Pilots strap a 160 g action camera on the nose of our quadcopter, and it needs a small deck. Four threaded M3 pads carry the deck, at the corners of a rectangle 34 mm long and 26 mm wide; measure from its centre. The screws come from above. Between the front and rear pads the structure drops 3 mm, so that a strap 16 mm wide can pass under the deck.

The strap must not creep forward or back in flight. Some owners use cable ties instead. Behind, another plate starts 21.6 mm from the centre, so end before it. A 10 g landing puts 16 N on the deck. Expect 1,500 a year, used outdoors in the wet.

With 16 N over a 34 mm span the moment is only 136 N mm. Even where slots leave 16 mm of width, 3 mm phenolic laminate sees under 6 MPa. A thinner sheet would do for strength, but 3 mm gives the screw heads a firm seat. Laminate does not rust, and a router cuts the whole outline.

The deck is 41.2 mm long and ends 1 mm short of the plate behind. At the four screws it has ears, 33.2 mm across. Between them it narrows to 30 mm for a length of 17 mm. The 16 mm strap lies in this waist with 0.5 mm on each side, and the ears keep it there. That is why they reach well past the screws toward the centre: with each ear 3 mm shorter the waist would be 23 mm long, and from the middle the strap could creep 3.5 mm forward or back.

Four slots, 8 by 3 mm, near the centre line take cable ties, and six slanted slots outside them save a little mass. The 3.2 mm screw holes open to 3.8 mm on top to lead the screws in.

CAD program (FreeCAD, mm):

```python
"""Camera plate. The centre of its four screws lies at x = -56.5, y = 0; the nose points to -x, and the underside is z = 0."""

import math
import FreeCAD as App
import Part
from FreeCAD import Vector

PLATE_T = 3
M3_CLEAR = 3.2
LEAD_IN = 0.3
M3_MOUTH_D = M3_CLEAR + 2 * LEAD_IN  # on the side that the screw comes from
CAGE_GAP = 20  # between the two frame sides that carry the pads
CAGE_T = 6
CAGE_Y = (CAGE_GAP + CAGE_T) / 2
BROW_SCREW = (-73.5, CAGE_Y)
CROWN_SCREW = (-39.5, CAGE_Y)
# The waist between the ears is 17 long, for a strap 16 wide
CAMERA_PLATE_HALF = [(-73, 7, 3), (-77.1, 10, 2.5), (-77.1, 16.6, 3), (-67.5, 16.6, 3), (-65, 15, 3), (-48, 15, 3), (-45.5, 16.6, 3),
                     (-35.9, 16.6, 3), (-35.9, 10, 2.5), (-39.5, 6.5, 4)]
GILL_X, GILL_Y, GILL, GILL_ANGLE = (-65, -56.5, -48), 9.7, (5.5, 3), -40
CAMERA_SLOT_X, CAMERA_SLOT_Y, CAMERA_SLOT = (-65, -48), 3.5, (8, 3)


def outline(corners):
    """The face inside a polygon whose corners are rounded, each to its own radius."""
    points = [Vector(x, y, 0) for x, y, radius in corners]
    bends = []
    for k, (p, corner) in enumerate(zip(points, corners)):
        radius = corner[2]
        back, ahead = (points[k - 1] - p).normalize(), (points[(k + 1) % len(points)] - p).normalize()
        half = back.getAngle(ahead) / 2
        reach, rise = radius / math.tan(half), radius / math.sin(half) - radius
        bends.append((p + back * reach, p + (back + ahead).normalize() * rise, p + ahead * reach))
    edges = []
    for bend, following in zip(bends, bends[1:] + bends[:1]):
        edges.append(Part.Arc(*bend).toShape())
        edges.append(Part.makeLine(bend[-1], following[0]))
    return Part.Face(Part.Wire(edges))


def mirrored(corners):
    return [(x, -y, radius) for x, y, radius in reversed(corners)]


def both_halves(half):
    return [*half, *mirrored(half)]


def pairs(*places):
    """Each place, and its twin on the left side."""
    return [(x, side * y) for x, y in places for side in (1, -1)]


def slot(length, width, x, y, angle=0):
    """A round-ended slot through the plate, centred at x, y."""
    r = width / 2
    h = length / 2 - r
    wire = Part.Wire([
        Part.makeLine(Vector(-h, -r, 0), Vector(h, -r, 0)),
        Part.Arc(Vector(h, -r, 0), Vector(h + r, 0, 0), Vector(h, r, 0)).toShape(),
        Part.makeLine(Vector(h, r, 0), Vector(-h, r, 0)),
        Part.Arc(Vector(-h, r, 0), Vector(-h - r, 0, 0), Vector(-h, -r, 0)).toShape(),
    ])
    solid = Part.Face(wire).extrude(Vector(0, 0, PLATE_T))
    solid.Placement = App.Placement(Vector(x, y, 0), App.Rotation(Vector(0, 0, 1), angle))
    return solid


plate = outline(both_halves(CAMERA_PLATE_HALF)).extrude(Vector(0, 0, PLATE_T))

slots = [slot(*GILL, x, side * GILL_Y, side * GILL_ANGLE) for x in GILL_X for side in (1, -1)]
slots += [slot(*CAMERA_SLOT, x, y) for x, y in pairs(*[(x, CAMERA_SLOT_Y) for x in CAMERA_SLOT_X])]
plate = plate.cut(slots)

screws = pairs(BROW_SCREW, CROWN_SCREW)
holes = [Part.makeCylinder(M3_CLEAR / 2, PLATE_T, Vector(x, y, 0)) for x, y in screws]
mouths = [Part.makeCone(M3_CLEAR / 2, M3_MOUTH_D / 2, LEAD_IN, Vector(x, y, PLATE_T - LEAD_IN)) for x, y in screws]
plate = plate.cut(holes).cut(mouths)

result = plate
Part.show(result)
```
